- Guides the cables through the middle of a robot's elbow joint and carries the output's angle back to the encoder. z = 0 is its front stop, + to the rear.
- Front: a torque sensor with a Ø19.95 bore from z = 0 to 9.5 holds and turns it. The sensor's opening for the cables is Ø18.
- Around it: a motor shaft, bore 21.5, at up to 3600 rpm.
- On that shaft, an oil seal (free lip Ø19.5) runs on this part at z = 30.5 to 34.5. The part enters the seal rear end first.
- Rear: a 20 x 27 x 4 ball bearing at z = 130 to 134, then an encoder ring with a Ø20.04 bore up to z = 136.5. A fixed grommet begins at z = 140.5.
- Grease on one side of the seal, electronics on the other.
- Quantity: 100 a year.

At 3600 rpm the seal's lip rubs at π x 0.02 x 60 = 3.8 m/s, which would soon wear a groove in soft metal. So the tube is 42CrMo4, hardened to 55 HRC. With a wall of only 1 mm it is hardened right through.

It is turned at both ends from steel tube and ground to a single diameter, 19.98 mm. That presses into the sensor with 0.03 of interference, slips into the bearing and takes the encoder ring with room for adhesive. One diameter means one grinding set-up, and no step for the seal to cross.

The bore is 18 mm, level with the sensor's opening, so cables meet no edge there. Outside, 0.76 mm stays free to the spinning shaft.

The rear end starts at Ø19.2, smaller than the free lip, and widens on a 15° ramp 1.5 mm long, which spreads the lip without cutting it. The length of 140 mm carries the encoder ring and stops 0.5 mm before the grommet.

The part in build123d (millimetres):

```python
"""Cable tube 32. Here z rises toward the front: the front stop is at z = 65.5 and the rear end at z = -74.5."""

import math
from types import SimpleNamespace as Sizes
from build123d import *

WINDING_GAP = 2  # the air all round the motor's potted end windings; IEC 61800-5-1 asks 1.5 on 230 V mains
WASHER_H = 2
NOSE_L = 2.5
TUBE_WALL, TUBE_PLAY, TUBE_BALL_W, TUBE_LAND = 1, 0.02, 4, 1.5
SEAL_RAMP = 15
TUBE_RAMP = 0.4
CAM_LAND = 1
READER_GAP = 0.5
READER_T = 2
READER_POST = 2.5
TIE_GRIP = 0.5
GUARD_RISE = 3.2
GUARD_T = 1.6
GUARD_NECK = 2.2


def drive(**given):
    """The sizes of one joint cartridge. z is 0 on the link's seat and rises toward the output."""
    s = Sizes(**given)
    s.nose = s.flange + NOSE_L
    s.washer = s.nose - s.seal_w - 1 - WASHER_H
    s.front_bearing = s.washer - s.ball_w
    s.stator_top = s.front_bearing + s.front_nest - WINDING_GAP - s.winding  # the end windings nest round the bearings
    s.stator_end = s.stator_top - s.stack
    s.rotor_stop = min(s.stator_top, s.front_bearing - 3)
    s.shield_face = s.stator_end - s.winding - WINDING_GAP
    s.rear = s.shield_face - 2
    s.rear_bearing = s.shield_face + s.nest - 1.5 - s.ball_w
    s.shield = s.rear_bearing - 1
    s.brake_hub = s.shield - 5
    s.brake_end = s.shield - s.brake_l
    s.shaft_end = s.brake_end + 2.5
    s.tube_bearing = s.shaft_end - 1 - TUBE_BALL_W
    s.rings = s.tube_bearing - 2.5
    s.reader = s.rings - READER_GAP
    s.board = s.reader - READER_T - READER_POST
    s.tube_end = s.board + 1.5
    s.cam = s.nose + 1.5
    s.cam_top = s.cam + s.cam_w
    s.tube_seal_z = s.cam_top + CAM_LAND
    s.spline_top = s.flange + s.spline_l
    s.race_z = s.spline_top + 3 + 0.75 * s.roller
    s.roller_top = s.spline_top + s.roller_w
    s.out = s.roller_top + 1 + s.rim
    s.web = s.boss_top + s.web_t
    s.wide = s.can > s.tail  # a wide motor reaches over its front bearing, and its end shield carries the spacers
    s.socket_r = s.tail / 2 - 5.5
    s.tube_bore, s.tube_ball_d = s.tube - 2 * TUBE_WALL, s.tube_ball[1]
    s.ring_r = s.hub_d / 2 + 0.5
    s.neck_r, s.guard_top = s.recess / 2 - GUARD_NECK, s.web + GUARD_RISE + GUARD_T
    s.bell = s.d + 2.5
    s.seat_pin, s.rim_pin = (0, s.outer[3] / 2), (-s.link[3] / 2, 0)
    s.ties, s.rim_ties = [(side * s.outer[3] / 2, 0) for side in (-1, 1)], [(0, side * s.link[3] / 2) for side in (-1, 1)]
    s.tie_top = s.tie_l + TIE_GRIP
    return s


MEDIUM = drive(
    size=32, ratio=120, d=110, flange=16, can=88, tail=88, spacer_pcd=82, lead_r=35,
    stator=76, stator_bore=46, stack=42, winding=6, front_nest=5, nest=5, shaft=25, shoulder=28, bore=21.5, tube=20,
    ball="6805", ball_d=37, ball_w=7, waves=(3, 0.5, 90), seal_d=35, seal_w=4, brake_l=13, hub_d=31, tube_ball=("6704", 27), tube_seal=(26, 4),
    spline_l=37, teeth=81.5, cam_w=10, boss=46, boss_bore=26, boss_top=60, press=0.04, pin=(6, 10), hub_pin=(6, 14), tie_l=70, spread=1.3,
    roller_w=19, roller=4, race=87, roller_bore=64, rim=8, rim_d=88, web_t=7, recess=56, pilot=61, window=5, window_pcd=50, coil=(21, 3), seat_t=15, floor_t=7,
    outer=(4, 80, 12, 100), hub=(6, 16, 10, 35), link=(5, 25, 12, 77), motor_nm=1.9, brake_nm=2.4, rated=160, peak=400,
    grams=dict(spline=1000, flex=160, cam=220, outer=430, inner=400, stator=835, rotor=260, brake=300, disc=45, ball=11))


def chamfered(corners):
    """An outline in which each corner with a third number is cut off by that much."""
    out = []
    for k, (u, v, *cut) in enumerate(corners):
        for near in (corners[k - 1], corners[(k + 1) % len(corners)]) if cut else ():
            part = cut[0] / math.dist((u, v), near[:2])
            out.append((u + (near[0] - u) * part, v + (near[1] - v) * part))
        out += [] if cut else [(u, v)]
    return out


def flat(points, holes=()):
    return Face(Wire.make_polygon(points), [Wire.make_polygon(h) for h in holes])


def revolved(profile, at=Plane.XY, mode=Mode.ADD):
    revolve(at.location * (Plane.XZ * flat(chamfered(profile))), Axis(at.origin, at.z_dir), mode=mode)


def ramp(rise):
    """The length of a lead-in that spreads a seal's lip."""
    return round(rise / math.tan(math.radians(SEAL_RAMP)), 1)


def cable_tube_profile(s, stock=0.0):
    """Ground to one diameter. Its rear end starts smaller than the seal's lip, and spreads it on a ramp."""
    r, tip, bore, top = (s.tube - TUBE_PLAY) / 2 + stock, s.tube / 2 - TUBE_RAMP, s.tube_bore / 2, s.web - TUBE_LAND
    return [(bore, top), (r, top, 0.3 + stock), (r, s.tube_end + ramp(r - tip)), (tip, s.tube_end), (bore, s.tube_end, 0.3)]


s = MEDIUM

with BuildPart() as p:
    revolved(cable_tube_profile(s))

result = p.part
```
